- Needed: 2,000 a year, one behind each air cylinder's piston. It plugs a lip seal near the end of the return stroke, to trap air that brakes the load.
- All distances are from the piston's rear face. At the end of the stroke the lip, made for a 16 mm shaft, lies at 4.6 mm and the floor of an 18 mm wide cavity at 28.6 mm. The lip must be closed for at least the last 20 mm.
- The piston has a 9 mm bore; the rod's end stands 4 mm inside it, tapped M6.
- An M6 x 35 socket screw, head 10 x 6 mm, passes through this part into the rod, engages at least 9 mm and clamps with 5,000 N. Its head must not touch the cavity's floor.
- A rubber ring, 14 mm bore and 1.5 mm thick, sits against the piston.

The part is a plug and a thick washer at once. I turn it from 6061-T6 and anodise it. Under the screw's head the seat is 44 mm² round a 6.6 mm hole, so the clamp gives 113 MPa, which this alloy takes.

A counterbore 7 mm deep hides the 6 mm head and puts the seat 20.5 mm from the piston. The screw then crosses 4 mm of piston bore and has 10.5 mm left for the rod's thread. The pilot, 8.96 mm across and 3 mm long, centres the spear and stays 1 mm clear of the rod, so the clamp force goes through the faces.

Outside, the sealing diameter is 16 mm. The length of 27.5 mm leaves 1.1 mm to the cavity's floor, and the nose tapers over 2 mm to lead into the lip. A 14 mm neck keeps the rubber ring in place.

The model, in build123d:

```python
"""Cushion spear."""

from math import radians, tan
from build123d import *

SMALL_EDGE = 0.3
LEAD_ANGLE = 20  # of the nose's taper, to the axis
LEAD_SLOPE = tan(radians(LEAD_ANGLE))
SCREW_HOLE_D = 6.6
PISTON_BORE = 9
JOURNAL_D = PISTON_BORE - 0.04  # of rod and spear in the piston
CUSHION_D, CUSHION_LENGTH, CUSHION_LEAD = 16, 27.5, 2
SPEAR_PILOT, SPEAR_SINK_D, SPEAR_SINK_DEPTH = 3, 10.5, 7
BUMPER_BORE = 14
BUMPER_THICKNESS = 1.5
DOWN = (Align.CENTER, Align.CENTER, Align.MAX)


def half_section(*points, plane=Plane.XZ):
    """Sketch for a revolve, from (diameter, height) points."""
    with BuildSketch(plane) as section:
        Polygon(*[(d / 2, h) for d, h in points], align=None)
    return section.sketch


def cushion_section():
    """Outside of the spear: the rubber ring's neck from z = 0, the piston's rear face, then the sealing diameter and a tapered nose."""
    return half_section(
        (0, 0), (BUMPER_BORE, 0), (BUMPER_BORE, BUMPER_THICKNESS), (CUSHION_D, BUMPER_THICKNESS), (CUSHION_D, CUSHION_LENGTH - CUSHION_LEAD),
        (CUSHION_D - 2 * CUSHION_LEAD * LEAD_SLOPE, CUSHION_LENGTH), (0, CUSHION_LENGTH))


with BuildPart() as spear:
    revolve(cushion_section(), Axis.Z)
    Cylinder(JOURNAL_D / 2, SPEAR_PILOT, align=DOWN)
    chamfer(spear.edges().sort_by(Axis.Z)[0], SMALL_EDGE)
    with Locations((0, 0, CUSHION_LENGTH)):
        CounterSinkHole(SPEAR_SINK_D / 2, SPEAR_SINK_D / 2 + SMALL_EDGE, SPEAR_SINK_DEPTH, 90)
        Hole(SCREW_HOLE_D / 2, CUSHION_LENGTH + SPEAR_PILOT)

result = spear.part
```
